A bar that turns strings of solar cells over swings on a shaft 235 mm above a machine's deck. This post holds one of the shaft's ball bearings, 42 mm outside, 20 mm bore and 12 mm wide, and takes up to 100 N from any side. The bearing goes in from the side where the shaft thickens to 24 mm; on the other side the 20 mm shaft may run on to a motor. Two M6 screws come up through the 20 mm deck, 38 mm apart, square to the shaft and centred under it. A conveyor rail runs past 40 mm from the axis, and the swinging bar passes overhead at 85 mm from it. 400 a year.

A small, stiff post with one accurate bore is simplest milled from 6061. It is anodised with the seat masked.

It is 60 mm wide, which leaves 10 mm to the conveyor rail and 9 mm of metal round the bearing. The top ends 30 mm above the axis, well under the bar's path.

The post is 16 mm thick. The seat, 41.98 mm for a press fit, goes in 12 mm from one face and leaves a 4 mm shoulder behind it. The hole through the shoulder is 37 mm, so it stops the outer ring and clears the inner ring and the shaft.

The foot has two M6 threads, 12 mm deep, as with a plain foot the post couldn't be screwed to the deck. They are tapped in 5 mm holes, 14 mm deep, 19 mm to each side of the shaft's axis and midway in the 16 mm thickness. With 100 N along the shaft, the section left between them sees 23.5 N·m/2,048 mm³ = 11 N/mm².

The part in CadQuery (millimetres):

```python
"""Bearing post. The origin lies on the shaft's axis, with the deck at z = -235. The foot's two M6 threads are drawn as core holes."""

import cadquery as cq

WAIST = (765, 795)
DECK_T = 20
DECK_Z = WAIST[1] + DECK_T
N7 = -0.02
BEARING_OUTSIDE, BEARING_WIDTH = 42, 12  # 6004
BEARING_SEAT = BEARING_OUTSIDE + N7
TURNOVER_Z = 1050
TURNOVER_POST = (16, 60)
SCREW_Y, CORE_D, CORE_DEPTH = 19, 5, 14  # tapped M6, 12 deep

t, width = TURNOVER_POST
top, foot = width / 2, DECK_Z - TURNOVER_Z

# The bearing stops on a shoulder
result = (
    cq.Workplane("XY", origin=(0, 0, foot))
    .box(t, width, top - foot, centered=(True, True, False))
    .edges("|X and >Z")
    .fillet(4)
    .faces(">X")
    .workplane(origin=(0, 0, 0))
    .cboreHole(BEARING_OUTSIDE - 5, BEARING_SEAT, BEARING_WIDTH)
    # For the screws that come up through the deck
    .faces("<Z")
    .workplane(origin=(0, 0, 0))
    .pushPoints([(0, -SCREW_Y), (0, SCREW_Y)])
    .hole(CORE_D, CORE_DEPTH)
)
```
